Job: clamp a bearing pair's inner rings on a ball screw, through a 14 mm collar, and stay put when the drive reverses at up to 4,200 rpm. It must come off again without harm to the shaft's thread.

From the collar's outer face, x = 0, the M10×1 thread runs to x = 8. There the shaft drops to 8 mm for the motor coupling. A fixed cover lies 0.9 mm behind x = 0. Four screw heads stand on it, up to x = 2.1, and leave a free circle of 27.5 mm diameter round the shaft. A spanner has to get on from the motor end.

The pull on the nut is 2,730 N on top of the clamping force. It works indoors in light dust. Yearly need: 3,000.

A thin nut with a tab washer would need a slot in the shaft, so I lock this one with an M3 set screw that presses a soft pad on the thread. That needs depth of metal. The nut is a 16 mm square cut from a 19 mm round, with the screw hole in one corner. There the wall is 9.5 − 5 = 4.5 mm, enough for a 1.5 mm pad and a 3 mm screw, flush. At a flat it would be only 3 mm.

The width is 7 mm, which gives seven turns of thread and ends 1 mm short of the shaft's step. The 19 mm corners turn freely inside the 27.5 mm circle.

It is C45, turned from bar. Thread and clamping face are cut in one chucking, because a face out of square would bend the shaft. The flats are milled afterwards and the nut is blackened.

CAD program (build123d, mm):

```python
"""Locknut. Square M10x1 nut with a set screw in one corner

The job's x is z here: the clamping face lies at z = 0, and z runs toward the motor.
"""

from build123d import *

EDGE = 0.5
JOURNAL_D = 10
LOCKNUT_D, LOCKNUT_AF, LOCKNUT_W = 19, 16, 7
SET_SCREW_M = 3
STANDING = (Align.CENTER, Align.CENTER, Align.MIN)


def facing(point, normal):
    """A place on a face, with z pointing out of the piece."""
    return Plane(origin=point, z_dir=normal).location


with BuildPart() as nut:
    Cylinder(LOCKNUT_D / 2, LOCKNUT_W, align=STANDING)
    chamfer(nut.edges().filter_by(GeomType.CIRCLE), EDGE)
    Box(LOCKNUT_AF, LOCKNUT_AF, LOCKNUT_W, rotation=(0, 0, 45), align=STANDING, mode=Mode.INTERSECT)
    Hole(JOURNAL_D / 2)
    with Locations(facing((0, 0, LOCKNUT_W / 2), (0, 1, 0))):
        Cylinder(SET_SCREW_M / 2, LOCKNUT_D, align=STANDING, mode=Mode.SUBTRACT)

result = nut.part
```
